We need 100,000 small front rollers a year for a robot vacuum cleaner. The roller turns on a fixed, unlubricated steel pin 3 mm in diameter, between two cheeks 21.8 mm apart, and its axis is 9.5 mm above the floor. The fork leaves 10.3 mm round the axis.

The whole thing swivels about an upright stem 7.5 mm ahead of the axis, often on the spot and under load, and shouldn't scrub or mark the floor. It normally carries 8 N, and 32 N if the robot tips forward. Expect grit, hair and some water.

With the axis 9.5 mm up, the diameter is 19 mm. The open choice is the profile. A straight cylinder would touch along its whole width and scrub as the fork swivels, so I make a barrel: 19 mm at the crown, 15.5 mm at the ends. It touches near its middle and pivots there easily.

PA6 runs dry on steel and stands grit, and it moulds quickly. The mould parts at the crown, and the barrel's own curve serves as draft to both sides. But the roller runs on that line, and a ridge of flash would mark the floor, so I limit flash there to 0.05 mm. The program notes the limit for the drawing, and the moulder has to refit the mould's parting faces before wear takes the flash past it.

A solid roller would shrink unevenly, so a ring-shaped recess from each end leaves an outer shell, a hub and a 2 mm web in the middle. The bore is narrowest at the centre, 3.14 mm, and opens to 3.44 mm at the ends, which lets both core pins draw. At 21 mm wide it has 0.4 mm at each cheek.

The part in build123d (millimetres):

```python
"""Caster roller, drawn standing on end: its axis is z, and its middle is at the origin."""

from build123d import *

CASTER_D = 19
CASTER_END_D = 15.5
CASTER_W = 21
CASTER_AXLE_D = 3


def outline(points, r=0):
    """A polygon; a third number on a point is the radius of that corner, r that of the others."""
    turning = sum(a[0] * b[1] - b[0] * a[1] for a, b in zip(points, [*points[1:], points[0]]))
    with BuildSketch() as s:
        Polygon(*[p[:2] for p in (points if turning > 0 else points[::-1])], align=None)
        for p in points:
            if radius := p[2] if len(p) > 2 else r:
                fillet(s.vertices().sort_by_distance((p[0], p[1], 0))[0], radius)
    return s.sketch


SIDE = Plane.XZ  # sketches in x and z; its heights run along -y


def turn(profile, *points, mode=Mode.ADD):
    """Revolves a profile of (radius, height) about an upright axis through each point."""
    section = outline(profile).faces()[0].moved(SIDE.location)
    solid = revolve(section, Axis.Z, mode=Mode.PRIVATE).solid()
    add([solid.moved(Pos(*p[:2])) for p in points or [(0, 0)]], mode=mode)


half, r = CASTER_W / 2, CASTER_AXLE_D / 2 + 0.1
with BuildPart() as p:
    with BuildSketch(SIDE):
        with BuildLine():
            # The mould parts at the crown, on which the roller runs: flash there 0.05 mm at most
            ThreePointArc((CASTER_END_D / 2, -half), (CASTER_D / 2, 0), (CASTER_END_D / 2, half))
            Polyline((CASTER_END_D / 2, half), (0, half), (0, -half), (CASTER_END_D / 2, -half))
        make_face()
    revolve(axis=Axis.Z)
    for s in (1, -1):
        turn([(3.4, s * half), (6.1, s * half), (5.9, s * 1), (3.6, s * 1)], mode=Mode.SUBTRACT)
    turn([(0, -half), (r + 0.12, -half), (r - 0.03, 0), (r + 0.12, half), (0, half)], mode=Mode.SUBTRACT)

result = p.part
```
